An engine hood has a lift-off service door held by four hand screws. Each screw needs something to bite into behind the hood's thin wall.

- Wall: 2 mm stainless sheet with a 6.6 mm hole for each screw. The door outside it is 1.5 mm thick.
- Screw: M6 × 12 with a T-handle, tightened by hand and used at every service.
- The part sits on the wall's inner face. The door opening's edge runs upright, 35 mm to one side of the hole.
- It must stay in place when the door is off, and must not reach into the opening.
- Load: a quarter of an 18 kg door, plus wind and engine vibration.
- Warm, damp, salty air.
- 240 a year.

Two millimetres of sheet would hold two turns of an M6 thread, which hand screws would soon strip. A 6 mm pad gives six turns. The screw has 12 − 1.5 − 2 = 8.5 mm left behind the wall, so it fills the whole thread.

The pad is 50 mm wide and 80 mm high. The hole is in the middle, so its edge stops 10 mm short of the door opening, with space for a weld. The extra height spreads the screw's pull over the thin wall.

I make it from the same stainless as the hood, so it welds on without a second metal to corrode. It is laser-cut with 5 mm corners, then drilled and tapped M6. It is symmetrical, so either face can lie on the wall and either end can be up. Its long side must stand upright, though: laid crosswise, the pad would reach 40 mm from the hole, 5 mm into the door opening. The welder checks that before tacking it.

The part in CadQuery (millimetres):

```python
"""Latch pad."""

import cadquery as cq

BOX_T = 6


def make_latch_pad():
    """Inside a hood, for a door handle's screw"""
    return (
        cq.Workplane("XY")
        .box(50, 80, BOX_T)
        .edges("|Z")
        .fillet(5)
        .faces(">Z")
        .workplane()
        .hole(6)
    )


result = make_latch_pad()
```
